Between jobs, laboratory staff let air into a turbomolecular pump with their fingers, and the rest of the time the same opening must hold a vacuum of 1e-8 mbar at up to 80 °C. The closure seats on a flat, 12.5 mm high and 10.3 mm wide, in the aluminium pump wall; measured inward from this flat, a Ø7.8 recess 0.75 mm deep holds a 5.5 × 1 mm O-ring, an M5 thread follows, the wall's inner face is at 5.2 mm, and a fixed ring stands at 5.75 mm. Air has to start flowing while the closure is still held by its thread, and 1,200 a year are needed.

The plug is undone often and by hand, so I turn it from 304 bar, which wears well as a thread and needs no coating in vacuum. Air presses it in with only 0.1 × 48 = 4.8 N, so a Ø11 head is enough for fingers; the head stands 13.5 mm off the seat in all. Below the grip it is Ø9.6, and that face covers the O-ring's recess and lands on the flat. Metal contact fixes the squeeze at 1 − 0.75 = 0.25 mm however hard the plug is turned. The shank is 5.2 mm long and stops 0.55 mm short of the fixed ring. A flat 1.9 mm from the axis runs along the thread into a Ø3.7 relief under the head, and this is the air's way in. The O-ring is free after 0.25 / 0.8 = 0.3 of a turn, with about four turns of thread still holding.

The part in build123d (millimetres):

```python
"""Vent plug."""

from build123d import *

PLUG_SEAT = 43.7
PLUG_END = 57.2
PLUG_R = 5.5
PLUG_L = 5.2
PLUG_FLAT = 1.9
RUN_OUT = 1.2  # relief behind an M5 thread
UP = (Align.CENTER, Align.CENTER, Align.MIN)


def band(r0, r1, z0, z1):
    return [(r0, z0), (r1, z0), (r1, z1), (r0, z1)]


def turned(profile, *grooves):
    with BuildPart() as piece:
        with BuildSketch(Plane.XZ):
            Polygon(*profile, align=None)
            for groove in grooves:
                Polygon(*groove, align=None, mode=Mode.SUBTRACT)
        revolve(axis=Axis.Z)
    return piece.part


PLUG_H = PLUG_END - PLUG_SEAT
PLUG_OUT = [(1.9, -PLUG_L), (2.5, 0.6 - PLUG_L), (2.5, 0), (PLUG_R - 0.7, 0), (PLUG_R - 0.7, 5), (PLUG_R, 5.7),
            (PLUG_R, PLUG_H - 0.5), (PLUG_R - 0.5, PLUG_H)]
PLUG_RELIEF = band(1.85, 2.5, -RUN_OUT, 0)

with BuildPart() as plug:
    add(turned(PLUG_OUT + [(0, PLUG_H), (0, -PLUG_L)], PLUG_RELIEF))  # the head's knurl is drawn plain
    with Locations((PLUG_FLAT + 1, 0, -PLUG_L)):  # air passes this flat once the plug is loosened
        Box(2, 6, PLUG_L - 1, align=UP, mode=Mode.SUBTRACT)

result = plug.part
```
